One of a floor sweeper's two side brushes has to turn opposite to the other, so this piece takes motion from a gear on the drive shaft, reverses it and passes it to a round 1.2 mm rubber belt. Its underside, z 0, stands on a plastic boss 4.6 mm across; it turns on a fixed 2 mm steel pin whose head, 3.6 mm across, lies from z 4.4 to 5.2, and a circuit board hangs at z 6.3. The driving gear is 14 mm away, with 28 teeth of module 0.5 and 20° from z 0 to 2, and turns at 267 rpm; the belt runs at z 3.5 to a brush pulley of 9 mm pitch radius that should turn at 148 rpm and takes at most 6 mN m, and yearly demand is 200,000.

The centre distance and the driving gear call for 28 teeth here too, so this piece turns at 267 rpm the other way. The belt's pitch radius follows: 9 x 148/267 = 5 mm. At 6 mN m on the brush the teeth carry 6 x 5/9/7 = 0.5 N, little for a 2 mm face.

I mould gear and pulley as one piece in acetal, which runs on steel with little wear. The bore is 2.2 mm on the 2 mm pin. The belt lies in a vee groove, 0.9 mm wide at its floor and 1.7 mm at its mouth; two slides form it.

Inside the rim a ring-shaped recess goes down to the gear. It leaves 1 mm behind the groove, so the plastic cools evenly, and makes room for the pin's head. The hub ends at z 4.2, which gives 0.2 mm of end play under the head. The rim ends level with the head at 5.2, 1.1 mm below the board.

The model, in CadQuery:

```python
"""Reversing pulley. Runs on its pin and drives the left belt"""

import math
import cadquery as cq

THIN = 1.4  # inner mouldings
PLAY = 0.2  # between mouldings
MODULE = 0.5
BACKLASH = 0.1
PRESSURE_ANGLE = 20
RUN_BORE = 2.2
SEAT_LEAD = 0.2
BOX_TOP = 36.8
COVER_TOP = BOX_TOP + THIN
BELT_D = 1.2
BELT_Z = 42
DRIVE_PITCH_R = 5
PULLEY_Z, PULLEY_H, PULLEY_TEETH, PULLEY_FACE = COVER_TOP + 0.3, 5.2, 28, 2
PIN_HEAD = (3.6, 0.8)


def polar(radius, angle):
    return radius * math.cos(math.radians(angle)), radius * math.sin(math.radians(angle))


def gear_outline(teeth, shift, phase=0.0, module=MODULE):
    """Involute teeth, with the middle of one at the angle phase."""
    alpha = math.radians(PRESSURE_ANGLE)
    pitch = module * teeth / 2
    base, tip, root = pitch * math.cos(alpha), pitch + module * (1 + shift), pitch - module * (1.25 - shift)
    thick = module * (math.pi / 2 + 2 * shift * math.tan(alpha)) - BACKLASH / 2

    def half(radius):
        roll = math.acos(min(1, base / radius))
        return math.degrees(thick / (2 * pitch) + math.tan(alpha) - alpha - math.tan(roll) + roll)

    start, step = max(base, root), 360 / teeth
    flank = start + 0.4 * (tip - start)
    outline = cq.Workplane("XY").moveTo(*polar(root, phase - step + half(root)))
    for k in range(teeth):
        middle = phase + k * step
        outline = outline.lineTo(*polar(root, middle - half(root)))
        if start > root:
            outline = outline.lineTo(*polar(start, middle - half(start)))
        outline = (
            outline
            .threePointArc(polar(flank, middle - half(flank)), polar(tip, middle - half(tip)))
            .lineTo(*polar(tip, middle + half(tip)))
            .threePointArc(polar(flank, middle + half(flank)), polar(start, middle + half(start)))
        )
        if start > root:
            outline = outline.lineTo(*polar(root, middle + half(root)))
    return outline.close()


def belt_groove(pitch_r, z):
    """Corners of a vee groove for the round belt, from below to above."""
    floor, rim = pitch_r - BELT_D / 2, pitch_r + 0.9
    return [(rim, z - 0.85), (floor, z - 0.45), (floor, z + 0.45), (rim, z + 0.85)]


bore_d = RUN_BORE
hub_top = PULLEY_H - PIN_HEAD[1] - PLAY

rim = DRIVE_PITCH_R + 0.9
body = (
    cq.Workplane("XZ")
    .polyline([
        (0, 0), (rim, 0), *belt_groove(DRIVE_PITCH_R, BELT_Z - PULLEY_Z), (rim, PULLEY_H), (3.4, PULLEY_H), (3.3, PULLEY_FACE),
        (2.2, PULLEY_FACE), (2.1, hub_top), (0, hub_top)])
    .close()
    .revolve(360, (0, 0), (0, 1))
)
pulley = (
    gear_outline(PULLEY_TEETH, 0)
    .extrude(PULLEY_FACE)
    .union(body)
    .faces("<Z")
    .workplane(origin=(0, 0, 0))
    .cskHole(bore_d, bore_d + 2 * SEAT_LEAD, 90)
)

result = pulley
```
